This piece closes the gear pocket on the left of a pipe crawler's hull and carries the outer ends of three axles. Measure outward from the hull's sealing face, and lengthwise from the middle axle.

- Axles at -155, 0 and 155. Each has a 17 x 30 x 7 bearing at 0 to 7 and a 16 x 26 x 7 shaft seal at 9.5 to 16.5.
- Idler pins, 11.96 mm across, stand out 2.5 mm at ±77.5 on the same line. They locate the piece.
- The hull's 2 mm O-ring runs 43.5 mm from the axle line and round the end axles. The aluminium outside it may be tapped.
- The seat on the hull runs from -220 to 208, and from 53 below the axles to 55 above. The nose slopes off its front corners: the upper one from 177 at the top edge to 18 above the axles at 208, the lower one from 176 at the bottom edge to 41 below them at 208.
- Tyres start at 9. Inside them each wheel is hollow, 92 mm across, to 18.

Inside is gas at 1.2 bar; outside, sewage. Each bearing takes up to 480 N. We build 60 a year.

The piece has to hold pressure, line up three bearings and stay behind the tyres. I mill it from 6061, with all bearing and seal seats on common centres.

The plate is 5 mm thick, which leaves 4 mm to the tyres. Bearings and seals need more depth, so three 40 mm bosses stand 11.5 mm proud and reach into the hollow wheels, ending 1.5 mm short of their floors. The wall round each bearing is 5 mm.

Gas pushes on about 32,900 mm² inside the O-ring: 0.12 × 32,900 = 3,950 N. Sixteen countersunk M3 screws share it at about 250 N each, and their heads lie flush behind the wheels.

The sockets for the idler pins are 3.5 mm deep and blind, so 1.5 mm of metal keeps the water out. Two M4 threads take jacking screws, which push the plate off its O-ring and bearings.

CAD program (build123d, mm):

```python
"""Left side plate, in its place on the crawler.

X points forward from the middle axle, Y outward from the hull's middle and Z up from the floor.
The hull's sealing face is at y = 75, and the axles are at z = 60.
"""

import math
from functools import cache
from build123d import *

CLEAR = {2: 2.4, 2.5: 2.9, 3: 3.4, 4: 4.5}  # ISO 273, medium
SUNK_HEAD = {3: 6.72, 4: 8.96}  # ISO 10642
BEARINGS = {6001: (12, 28, 8, 17.1, 22.9), 6800: (10, 19, 5, 12.9, 16.1), 6802: (15, 24, 5, 17.9, 21.1), 6805: (25, 37, 7, 28.8, 33.2), 6902: (15, 28, 7, 19.2, 23.8),
            6903: (17, 30, 7, 21.2, 25.8)}  # bore, outside, width, the rings' lands
LEAD_IN = 0.4
HULL_SEAT_D, PLATE_SEAT_D, PINION_SEAT_D, WORM_SEAT_D, ROLL_SEAT_D = (BEARINGS[size][1] for size in (6001, 6903, 6802, 6800, 6805))  # H7: these outer rings slide in by hand
TYRE_R, AXLE_PITCH = 60, 155
AXLE_Z = TYRE_R
AXLE_X = (-AXLE_PITCH, 0, AXLE_PITCH)
IDLER_X = (-AXLE_PITCH / 2, AXLE_PITCH / 2)
HULL_REAR, HULL_BOTTOM, HULL_TOP, HULL_HALF = -220, 7, 115, 80
NOSE_TIP = 250
BUMPER_TOP = 61.5
HULL_SIDE = [(HULL_REAR, HULL_BOTTOM, 10), (176, HULL_BOTTOM, 20), (NOSE_TIP, 35), (NOSE_TIP, BUMPER_TOP), (222, BUMPER_TOP, 8.5), (177, HULL_TOP, 35), (HULL_REAR, HULL_TOP)]
CHIN_X, CHIN_RISE, CHIN_LEAN = 174, 31, 18  # the facet low on each side of the nose: where it begins, and in degrees how its edge rises and how it leans in
PLATE_Y, PLATE_FRONT, PLATE_BOSS_D = 75, 208, 40
PLATE_SCREWS = [(x, AXLE_Z + s * 49) for x in (-185, -125, -30, 30, 125, 155) for s in (-1, 1)] + [(-205, 45), (-205, 75), (201, 75), (201, 45)]  # behind the tyres
JACK_THREADS = [(s * (AXLE_PITCH + 36), AXLE_Z - s * 36) for s in (-1, 1)]  # two M4 screws push the side plate off
AXLE_SEAL_Y = 84.5
AXLE_SEAL = (16, 26, 7)
X = Vector(1, 0, 0)
Y = Vector(0, 1, 0)
UP = (Align.CENTER, Align.CENTER, Align.MIN)


def side_plane(y):
    """Sketches in x and z, at that y."""
    return Plane.XZ.offset(-y)


def outline(corners, plane=Plane.XY):
    """A polygon whose corners may have a radius as their third number."""
    with BuildSketch() as sketch:
        Polygon(*[c[:2] for c in corners], align=None)
        for x, y, r in (c for c in corners if len(c) == 3):
            fillet(sketch.vertices().sort_by_distance((x, y, 0))[0], r)
    return plane * sketch.sketch


def cut(sketch, way, depth):
    extrude(sketch, depth, dir=way, mode=Mode.SUBTRACT)


def facing(points, way):
    return Locations(*[Location(Plane(p, z_dir=way)) for p in points])


def boss(points, way, d, high):
    with facing(points, way):
        Cylinder(d / 2, high, align=UP)


def drill(points, way, d, depth):
    with facing(points, way):
        Cylinder(d / 2, depth, align=UP, mode=Mode.SUBTRACT)


def sink(points, way, d, to):
    """A 90 degree countersink from diameter d to a smaller one."""
    with facing(points, way):
        Cone(d / 2, to / 2, (d - to) / 2, align=UP, mode=Mode.SUBTRACT)


def seat(points, way, d, depth):
    """A fitting bore with its lead-in."""
    drill(points, way, d, depth)
    sink(points, way, d + 2 * LEAD_IN, d)


def sunk_hole(points, way, d, depth):
    drill(points, way, CLEAR[d], depth)
    sink(points, way, SUNK_HEAD[d], CLEAR[d])


def chin_facet(s):
    along, width = X.rotate(Axis.Y, -CHIN_RISE), 20
    section = [(0, 0), (width, 0), (width, -s * width * math.tan(math.radians(CHIN_LEAN)))]
    cut(outline(section, Plane((CHIN_X, s * HULL_HALF, HULL_BOTTOM), x_dir=Y.cross(along), z_dir=along)), along, NOSE_TIP - CHIN_X)


@cache
def make_right_side_plate():
    with BuildPart() as plate:
        extrude(outline(HULL_SIDE, side_plane(-PLATE_Y)), HULL_HALF - PLATE_Y, dir=-Y)
        split(bisect_by=Plane.YZ.offset(PLATE_FRONT - 0.1), keep=Keep.BOTTOM)
        chin_facet(-1)
        inside, outside = ([(x, -y, AXLE_Z) for x in AXLE_X] for y in (PLATE_Y, AXLE_SEAL_Y + AXLE_SEAL[2]))
        boss(inside, -Y, PLATE_BOSS_D, AXLE_SEAL_Y + AXLE_SEAL[2] - PLATE_Y)
        seat(inside, -Y, PLATE_SEAT_D, BEARINGS[6903][2] + 0.2)
        drill(inside, -Y, 24, 20)
        seat(outside, Y, *AXLE_SEAL[1:])
        drill([(x, -PLATE_Y, z) for x, z in JACK_THREADS], -Y, 4, HULL_HALF - PLATE_Y)
        seat([(x, -PLATE_Y, AXLE_Z) for x in IDLER_X], -Y, 12, 3.5)
        sunk_hole([(x, -HULL_HALF, z) for x, z in PLATE_SCREWS], Y, 3, HULL_HALF - PLATE_Y)
    return plate.part


@cache
def make_left_side_plate():
    return mirror(make_right_side_plate(), Plane.XZ)


result = make_left_side_plate()
```
